- Column-side wall of the corner where a conveyor's returning belt turns into the base; it carries one end of the tension bar's pivot.
- Datum (y, z): start of the belt's flat curve, underside of the base. Outer face 240 mm from the belt's centreline.
- Base, top at z = 76.2: M8 screws 214 mm from the centreline, y = 25 and 775.
- Pivot: M10 screw at (-288.8, 299.5), thrust 560 N / 2 = 280 N along y.
- Return channel, outside, from z = 480 up: M8 at y = 871 and 945, z = 497. It brings down an estimated 350 kg x 9.81 / 2 = 1.7 kN.
- Cross member, welded on inside: y = 29 to 68, z = 187 to 251.
- Lid on top, rising 4° from z = 424 at y = 40 to 478 at y = 807.
- End cover, outside: M6 at y = 940, z = 120 and 440.
- Slats, up to z = 170, cross under the wall's plane from y = -167 on.
- 400 a year.

The wall has to stand on the base, carry the return frame and reach out to a pivot that hangs over the moving belt. All of that lies in one plane, so a single plate of 4.76 mm S235 does it, laser-cut and with one bend.

The bend is the sole: 44 mm wide, turned inward along the whole foot, with 9 mm holes over the beam and the ring.

Toward the pivot the plate runs out as a tapering ear, to 28 mm past the pivot's centre. Its lower edge climbs from z = 156, so where the slats first pass beneath it there is over 40 mm of air. The pivot's thrust runs along the ear, in the plate's stiff direction.

The top edge slopes 4° to carry the lid. Behind that, a tongue 98 mm wide rises 65 mm into the return channel. Its two M8 holes are tapped, as are the two M6 holes for the cover, so all four screws go in from outside.

The model, in FreeCAD:

```python
"""Corner inner plate. Its ear reaches over the flat curve to the tension bar's pivot."""

import FreeCAD as App
import Part
from FreeCAD import Vector
from math import acos, cos, pi, radians, sin, sqrt, tan

GA16 = 1.52
GA12 = 2.66
PLATE = 4.76
PLATE_10 = 9.53
CLEAR = {6: 6.6, 8: 9, 10: 11, 12: 13.5, 14: 14.5, 16: 18}
BELT_R = 650
INFEED_Z = 355
CHAIN_PITCH = 19.05
TEETH = 22
WRAP_R = TEETH * CHAIN_PITCH / (2 * pi)
DECK_Z = 33
SHAFT_DROP = DECK_Z + WRAP_R
RAIL_BOTTOM = -59
BASE_SLOPE = radians(5.5)
DIP_R = 1000
BASE_H = 76.2
RING_R = 915
RING_W = 50.8
RING_MID_R = RING_R - RING_W / 2
FRAME_X = 240
FLANGE_X = 196
INSIDE_X = FRAME_X - PLATE
HEAD_Y = 812
NOSE_L = 148
SOLE_SCREW_X, BEAM_SCREW_Y = 214, 25
RETURN_Y = HEAD_Y + WRAP_R
CHANNEL_Z = (480, 2466, 3239)
CHANNEL_SCREW_Y = (871, 945)
RUNG_Y = RETURN_Y + RAIL_BOTTOM - PLATE_10
TONGUE_Y, TONGUE_L, TONGUE_SCREW = (858, 956), 65, 17
PIVOT_EAR = 28
LID_SLOPE = 4
COVER_SCREWS_AT = ((940, 120), (940, 440))
BAR_SET = 4.2
TENSION_WHEEL_AT = (1100, -51)
X, Y, Z = Vector(1, 0, 0), Vector(0, 1, 0), Vector(0, 0, 1)

BASE_SPAN = (HEAD_Y - (DIP_R - WRAP_R) * sin(BASE_SLOPE)) / cos(BASE_SLOPE)
WHEEL_RISE = BASE_SPAN * sin(BASE_SLOPE) + (DIP_R - WRAP_R) * (1 - cos(BASE_SLOPE))
TENSION_WHEEL = Vector(-BELT_R, HEAD_Y, INFEED_Z - SHAFT_DROP + WHEEL_RISE)
TENSION_BAR = TENSION_WHEEL + App.Rotation(X, BAR_SET).multVec(Vector(0, -TENSION_WHEEL_AT[0], -TENSION_WHEEL_AT[1]))
LOWER_BELT_Z = INFEED_Z - 2 * SHAFT_DROP


def sole_screws(z):
    """Where the sole of a side plate crosses beam and ring."""
    r = BELT_R - SOLE_SCREW_X
    return [Vector(SOLE_SCREW_X, y, z + PLATE) for y in (sqrt(RING_MID_R ** 2 - r ** 2), BEAM_SCREW_Y)]


CHANNEL_X, LID_BACK_Y, CORNER_TOP = FRAME_X + GA12, RUNG_Y - GA12, CHANNEL_Z[0] - 2


def tongue_screws(z):
    return [Vector(CHANNEL_X, y, z) for y in CHANNEL_SCREW_Y]


def cover_screws():
    return [Vector(FRAME_X + GA16, y, z) for y, z in COVER_SCREWS_AT]


def lid_z(y):
    """The plate's sloping top edge, on which the lid lies."""
    return CORNER_TOP - (LID_BACK_Y - y) * tan(radians(LID_SLOPE))


def outline(x, points):
    """A face at x through corners (y, z) or rounded corners (y, z, radius)."""
    corners, runs = [Vector(x, p[0], p[1]) for p in points], []
    for k, p in enumerate(points):
        here = corners[k]
        if len(p) == 2:
            runs.append([here])
            continue
        back, on = (corners[k - 1] - here).normalize(), (corners[(k + 1) % len(points)] - here).normalize()
        half = acos(back.dot(on)) / 2
        middle = (back + on).normalize()
        runs.append([here + back * (p[2] / tan(half)), here + middle * (p[2] / sin(half) - p[2]), here + on * (p[2] / tan(half))])
    edges = []
    for run, following in zip(runs, runs[1:] + runs[:1]):
        if len(run) == 3:
            edges.append(Part.Arc(*run).toShape())
        if (run[-1] - following[0]).Length > 1e-6:
            edges.append(Part.LineSegment(run[-1], following[0]).toShape())
    return Part.Face(Part.Wire(edges))


def drill(places, way, d, depth=20):
    """Holes under the heads of screws."""
    return [Part.makeCylinder(d / 2, depth + 1, p - way * depth, way) for p in places]


def flange(start, end, out, turn, t, reach):
    """A flange bent square to a sheet. start to end is the outside corner line, out the way the sheet was heading,
    turn the way the flange goes, reach its outside length. The flat ends t and the bend's radius short of the line."""
    def at(u, v):
        return start + out * u + turn * v

    r = t  # inside radius of the bend
    c = t + r
    h = sqrt(0.5)
    section = Part.Wire([
        Part.Arc(at(-c, 0), at(-c + c * h, c - c * h), at(0, c)).toShape(),
        Part.LineSegment(at(0, c), at(0, reach)).toShape(),
        Part.LineSegment(at(0, reach), at(-t, reach)).toShape(),
        Part.LineSegment(at(-t, reach), at(-t, c)).toShape(),
        Part.Arc(at(-t, c), at(-c + r * h, c - r * h), at(-c, t)).toShape(),
        Part.LineSegment(at(-c, t), at(-c, 0)).toShape(),
    ])
    return Part.Face(section).extrude(end - start)


sole, top, end, y, z = BASE_H + 2 * PLATE, CORNER_TOP, HEAD_Y + NOSE_L, TENSION_BAR.y, TENSION_BAR.z

plate = outline(INSIDE_X, [
    (2, sole), (end, sole), (end, top),
    (TONGUE_Y[1], top), (TONGUE_Y[1], top + TONGUE_L, 8), (TONGUE_Y[0], top + TONGUE_L, 8), (TONGUE_Y[0], top),
    (LID_BACK_Y, top), (2, lid_z(2), 20),
    (y - PIVOT_EAR, z + PIVOT_EAR, 20), (y - PIVOT_EAR, z - PIVOT_EAR, 20), (2, LOWER_BELT_Z, 20),
]).extrude(X * PLATE)
plate = plate.fuse(flange(Vector(FRAME_X, 2, BASE_H), Vector(FRAME_X, end, BASE_H), -Z, -X, PLATE, FRAME_X - FLANGE_X)).removeSplitter()

holes = drill(sole_screws(BASE_H), Z, CLEAR[8])
holes += drill(tongue_screws(CHANNEL_Z[0] + TONGUE_SCREW), X, 8)
holes += drill(cover_screws(), X, 6)
holes += drill([Vector(FRAME_X, y, z)], X, CLEAR[10])

result = plate.cut(holes).removeSplitter()
Part.show(result)
```
